A heated benchtop shaking cabinet, 675 mm wide, needs a right-hand wall between its base, 13 mm above the bench, and its cover, 532 mm up, running from the chamber's mouth to 486 mm behind it; 800 are made a year. It joins the rims of base (13 to 35 mm up) and ceiling (517 to 545 mm), a floor ledge (101 to 121 mm) and a control panel that leans 12° below the mouth, its foot 28 mm ahead, and it carries a 371 × 352 mm pane centred 213.5 mm back and 327 mm up. Facing forward at the mouth, it holds a 10 mm wide gasket, centred 20.5 mm in from the outer face, and a 60 × 10 mm upright magnetic catch, centred 8.5 mm in and 327 mm up, that pulls 25 N and is held by two M3 screws, one 50 mm above the other, in self-clinching nuts; the inside reaches 50 °C and is wiped with 70% ethanol.

This piece is a wall, a window frame and one jamb of the door opening. One sheet of 1.2 mm DC01 steel does all three: laser-cut, folded, spot-welded to its neighbours, then powder-coated, since spot welds need bare steel.

The front flange is 26 mm wide, so the gasket and the catch lie side by side with 2 mm between them. The catch pulls 25 N at 7.3 mm from the wall's inner face: 183 N mm on 60 × 1.2²/6 = 14.4 mm³, or 13 MPa.

Above and below this flange the wall runs on forward, so 2 mm relief slots end the bend and keep the sheet from tearing there. The lower front edge leans 12° to follow the control panel.

The window is 325 × 332 mm. The pane laps it by 23 mm at front and back, where its fixings go, and by 10 mm above and below. The top edge meets the cover flush, with the ceiling's rim behind the joint.

The part in CadQuery (millimetres):

```python
"""Right side. The origin is on the bench, under the middle of the chamber's mouth: x to the right, y to the back, z up."""

from math import radians, tan
import cadquery as cq

HALF = 337.5
DEPTH = 486
T = 1.2
IN = HALF - T
FOOT_H, SILL, SEAM = 13, 108, 532
CEILING = 517
MOUTH = 311.5
CLINCH_M3 = 4.2
DOOR_LOW = 111
WINDOW_Z, WINDOW_H, WINDOW_R = 327, 332, 10
SIDE_WINDOW_W = 325
SIDE_WINDOW_Y = 213.5
CATCH_X = 329
CATCH_PITCH = 50
SLOPE = 12
CHIN = -28  # foot of the lower slope
LEAN = tan(radians(SLOPE))

side = (
    cq.Workplane("YZ", origin=(IN, 0, 0))
    .polyline([
        (CHIN, FOOT_H),
        (DEPTH, FOOT_H),
        (DEPTH, SEAM),
        (0, SEAM),
        (0, CEILING),
        (2 * T, CEILING),
        (2 * T, SILL + 1),
        (CHIN + (SILL + 1 - FOOT_H) * LEAN, SILL + 1),
    ])
    .close()
    .extrude(T)
)

post = (
    cq.Workplane("XY", origin=(0, 0, DOOR_LOW))
    .moveTo(MOUTH, 0)
    .lineTo(HALF - 2 * T, 0)
    .tangentArcPoint((2 * T, 2 * T))
    .lineTo(HALF, 10)
    .lineTo(IN, 10)
    .lineTo(IN, 2 * T)
    .tangentArcPoint((-T, -T))
    .lineTo(MOUTH, T)
    .close()
    .extrude(CEILING - 2 - DOOR_LOW)
)
side = side.union(post)

for z in (SILL + 1, CEILING - 2):  # bend reliefs
    side = side.cut(cq.Workplane("XY").box(T, 3 * T, 2, centered=False).translate((IN, 0, z)))

window = (
    cq.Workplane("YZ", origin=(IN, SIDE_WINDOW_Y, WINDOW_Z))
    .rect(SIDE_WINDOW_W, WINDOW_H)
    .extrude(4, both=True)
    .edges("|X")
    .fillet(WINDOW_R)
)
catch_screws = (
    cq.Workplane("XZ", origin=(CATCH_X, 0, WINDOW_Z))
    .pushPoints([(0, -CATCH_PITCH / 2), (0, CATCH_PITCH / 2)])
    .circle(CLINCH_M3 / 2)
    .extrude(5, both=True)
)

result = side.cut(window).cut(catch_screws)
```
